- Axle at the upper end of a scissor arm in a standing desk converter. It carries a strap and a roller, and its free end locks the height.
- Datum: the raised seat on the arm, 17.5 mm across (z = 0, outward positive). Behind it is an aluminium boss 16.3 mm thick.
- Strap bush: 16 mm bore, z = 0.1 to 4.1 mm. Roller: 16.05 mm bore, 6 mm long, next to it. Both turn freely.
- Lock plate: 3 mm thick, with notches 5.04 mm wide at z = 21.9 mm that open toward the arm by 7 degrees a side. The tooth tips start at z = 15.9 mm.
- Load: 1 kN across the axis from the notch.
- It goes in from outside, after strap and roller.
- Dry office. 10,000 a year.

One piece serves as axle, fastener and lock nose, so the lock load passes through no extra joint. It is cold headed in 23MnB4 bolt steel, which suits 10,000 a year, then zinc plated and black passivated.

The shoulder is 15.95 mm in diameter and 10.4 mm long, which leaves 0.4 mm of end play for strap and roller. It seats on the arm, and an M8 thread, set with thread lock, pulls it down. The wide seat resists the tilting load from the nose.

The head is 4 mm high: a hexagon, 19 mm across flats, with a 22 mm rim that retains the roller. It ends 1.5 mm short of the teeth.

The nose is 7.5 mm long, 5 mm across at its tip, and tapers by 7 degrees a side to fill the notch without play. With 1 kN at the very tip, its 6.84 mm root sees 7.5 N m / 31.4 mm³ = 239 MPa.

The part in CadQuery (millimetres):

```python
"""Lock screw. The axle of strap and roller; its square-ended, tapered nose wedges in the lock bar's notches."""

from math import cos, radians, tan
import cadquery as cq

LOCK_SCREW, AXLE_L = dict(shoulder_d=15.95, thread=8, pitch=1.25, length=14), 10.4
LOCK_HEAD_D, LOCK_HEAD_H, LOCK_HEAD_AF, LOCK_RIM_H = 22, 4, 19, 1
NOSE_D, NOSE_L, WEDGE = 5, 7.5, 7  # the nose tapers by 7 degrees a side


def rolling_d(size):
    """The blank under a rolled thread, left as a neck where the thread runs out."""
    return size["thread"] - 0.65 * size["pitch"]


def shank(size, shoulder_l):
    """The shoulder seats on z = 0; the thread points down and is set with thread lock."""
    return (
        cq.Workplane("XY", origin=(0, 0, -size["length"]))
        .circle(size["thread"] / 2)
        .extrude(size["length"] - size["pitch"])
        .faces("<Z")
        .edges()
        .chamfer(0.6 * size["pitch"])
        .faces(">Z")
        .workplane()
        .circle(rolling_d(size) / 2)
        .extrude(size["pitch"])
        .faces(">Z")
        .workplane()
        .circle(size["shoulder_d"] / 2)
        .extrude(shoulder_l)
    )


def nose_r(back):
    """Radius of the lock screw's nose at a distance from its tip."""
    return NOSE_D / 2 + back * tan(radians(WEDGE))


head = (
    cq.Workplane("XY", origin=(0, 0, AXLE_L))
    .polygon(6, LOCK_HEAD_AF / cos(radians(30)))
    .extrude(LOCK_HEAD_H)
)
nose = cq.Solid.makeCone(
    nose_r(NOSE_L), nose_r(0), NOSE_L, pnt=cq.Vector(0, 0, AXLE_L + LOCK_HEAD_H)
)

result = (
    shank(LOCK_SCREW, AXLE_L)
    .faces(">Z")
    .workplane()
    .circle(LOCK_HEAD_D / 2)
    .extrude(LOCK_RIM_H)
    .union(head)
    .union(cq.Workplane(obj=nose))
)
```
